Three thyristors in a power module feed one positive output, and we need the conductor on the 0.63 mm alumina substrate that gathers their current, 100 A DC in all, and hands it to the output lead. From the centre of the 35 × 43.6 mm ceramic, with y along its length, the thyristors' clips land on flats 4.6 mm wide at x = −6.1, 3.5 and 13.1 mm, from y = 12.7 to 14.3 mm, and the lead's foot covers x = −15.2 to −12.5 mm and y = 7.4 to 20 mm. Other copper, at up to 1000 V to this one, fills the area below y = 11.2 mm from x = −11.3 mm rightwards, and gate pads start at y = 18 mm from x = −10.2 mm rightwards; everything lies under silicone gel, on a cooled baseplate, in 30,000 modules a year.

I make the conductor as one flat piece: a bar under the three clips, joined to a landing under the lead's foot. It is blanked from 0.3 mm oxygen-free copper foil and bonded to the ceramic in a furnace.

The bar takes all the width that 1 mm gaps leave between the copper below it and the gate pads above: 4.8 mm, from y = 12.2 to 17 mm. Near the landing it carries the full 100 A in 1.44 mm². That would be far too dense for a bar in air, but each millimetre of length makes only 0.15 W, which crosses the alumina beneath with a rise of about 0.8 K.

The landing is 4.2 × 13.4 mm, so the foot lies wholly on copper with 0.4 mm to spare at each end. It keeps at least 1 mm from the ceramic's edge and from the copper beside it. All corners, inner ones included, have a 0.4 mm radius.

The model, in build123d:

```python
"""Plus track."""

from build123d import *

CERAMIC_L = 35
FOIL_T = 0.3
MARGIN = 1
GAP = 1
FOIL_R = 0.4
COLUMNS, COLUMN_W = (12.2, 2.6, -7), 8.6  # AC1, AC2, AC3
PHASE_Y, BUS_Y, LANDING_Y = (-7.4, 11.2), 17, (7, 20.4)  # cooled through the ceramic, the narrowest track warms 1 K at 100 A
COPPER_X = CERAMIC_L / 2 - MARGIN
LANDING_X = COLUMNS[-1] - COLUMN_W / 2 - GAP
PLUS_TRACK = [(-COPPER_X, LANDING_Y[0]), (LANDING_X, LANDING_Y[0]), (LANDING_X, PHASE_Y[1] + GAP), (COPPER_X, PHASE_Y[1] + GAP),
              (COPPER_X, BUS_Y), (LANDING_X, BUS_Y), (LANDING_X, LANDING_Y[1]), (-COPPER_X, LANDING_Y[1])]
corners = PLUS_TRACK

with BuildPart() as copper:
    with BuildSketch() as outline:
        Polygon(*corners, align=None)
        fillet(outline.vertices(), FOIL_R)
    extrude(amount=FOIL_T)

result = copper.part
```
